Each wheel of a small robot car needs a hub that pupils push onto the motor by hand and that carries a hollow rubber tyre. Measured outward from the gearbox's face (12 x 10 mm), a bush 3.9 mm in diameter ends at 0.6 mm, and a 3 mm shaft ends at 9.3 mm, its flat starting at 1 mm and leaving 2.5 mm of thickness. The tyre's middle must lie at 2 mm; it has a 27 mm bore through two beads, each 2.8 mm wide and 12.4 mm apart, with free room between them up to 37 mm in diameter. Behind the face, a motor clamp begins at 6.9 mm. Worst loads are 21 N upward and 0.04 N m, and the yearly need is 10,000.

The tyre's middle is almost at the gearbox's face, so the hub is a cup that reaches 6.5 mm back over the gearbox. That keeps the load's lever on the motor's bush short. It is moulded in ABS, with a web 1.6 to 1.8 mm thick and 1 degree of draft in the cup.

The tyre's beads sit on 28 mm lands, which stretches them by 1 mm. A band 30.2 mm in diameter fills the 12.4 mm between them and stops the tyre from walking off. The band tapers both ways from its middle, so the mould parts there and the tyre hides the line and the gate.

The D bore is 2.96 mm for a 3 mm shaft. A 1 mm slit through one side of the boss lets it spring, and two ribs, crushed by 0.2 mm, press the shaft onto the flat. The boss stops where the shaft's flat begins, 0.4 mm clear of the bush. A cone at the mouth guides the shaft in.

The model, in build123d:

```python
"""Wheel hub."""

from math import radians, tan
from build123d import *

UP = (Align.CENTER, Align.CENTER, Align.MIN)
TYRE_W = 18
TYRE_WALL = 2.8
HUB_D, HUB_FACE, HUB_BACK = 28, 7.5, -8.5  # the faces, from the tyre's middle
HUB_BAND_D, HUB_CUP_D, HUB_WEB, HUB_BOSS_D, HUB_BOSS_END = 30.2, 25.2, 1.8, 5.8, -1
HUB_RINGS, HUB_RECESS = (7, 21), 0.2
HUB_SLIT_W, HUB_SLIT_L, HUB_GRIP = 1, 7.3, 0.04
RIB_D, RIB_CRUSH, RIB_ANGLE = 0.7, 0.2, 120  # two crush ribs press the shaft onto the bore's flat
DRAFT, LEAD_IN, ROOT_R = 1, 0.3, 0.5
SHAFT_D = 3
SHAFT_FLAT = 2.5

slope, bead, web = tan(radians(DRAFT)), TYRE_W / 2 - TYRE_WALL, HUB_FACE - HUB_WEB
bore = (SHAFT_D - HUB_GRIP) / 2
with BuildPart() as hub:
    with BuildSketch(Plane.XZ) as section:
        Polygon((0, HUB_FACE), (0, HUB_BOSS_END), (HUB_BOSS_D / 2, HUB_BOSS_END), (HUB_BOSS_D / 2 + slope * (web - HUB_BOSS_END), web),
                (HUB_CUP_D / 2 - slope * (web - HUB_BACK), web), (HUB_CUP_D / 2, HUB_BACK), (HUB_D / 2, HUB_BACK), (HUB_D / 2, -bead),
                (HUB_BAND_D / 2 - slope * bead, -bead), (HUB_BAND_D / 2, 0), (HUB_BAND_D / 2 - slope * bead, bead),
                (HUB_D / 2, bead), (HUB_D / 2, HUB_FACE), align=None)
        fillet([corner for corner in section.vertices() if abs(corner.Y - web) < 0.01], ROOT_R)
        fillet([corner for corner in section.vertices() if abs(corner.X - HUB_D / 2) < 0.01 and abs(corner.Y) < bead + 0.01], ROOT_R)
        chamfer([corner for corner in section.vertices() if abs(corner.X - HUB_D / 2) < 0.01 and abs(corner.Y) > bead + 0.01], LEAD_IN)
    revolve(axis=Axis.Z)
    with BuildSketch(Plane.XY.offset(HUB_FACE)):
        Circle(HUB_RINGS[1] / 2)
        Circle(HUB_RINGS[0] / 2, mode=Mode.SUBTRACT)
    extrude(amount=-HUB_RECESS, mode=Mode.SUBTRACT)
    with BuildSketch(Plane.XY.offset(HUB_BOSS_END)):  # for the N20's 3 mm D shaft
        Circle(bore)
        with Locations((bore - (SHAFT_D - SHAFT_FLAT), 0)):
            Rectangle(SHAFT_D, SHAFT_D, align=(Align.MIN, Align.CENTER), mode=Mode.SUBTRACT)
        Rectangle(HUB_SLIT_L, HUB_SLIT_W, align=(Align.MAX, Align.CENTER))  # lets the boss spring
        with PolarLocations((SHAFT_D + RIB_D) / 2 - RIB_CRUSH, 2, RIB_ANGLE, 360 - 2 * RIB_ANGLE, endpoint=True):
            Circle(RIB_D / 2, mode=Mode.SUBTRACT)
    extrude(amount=HUB_FACE - HUB_BOSS_END, mode=Mode.SUBTRACT)
    with Locations((0, 0, HUB_BOSS_END)):
        Cone(bore + LEAD_IN, bore - 2 * LEAD_IN, 3 * LEAD_IN, align=UP, mode=Mode.SUBTRACT)

result = hub.part
```
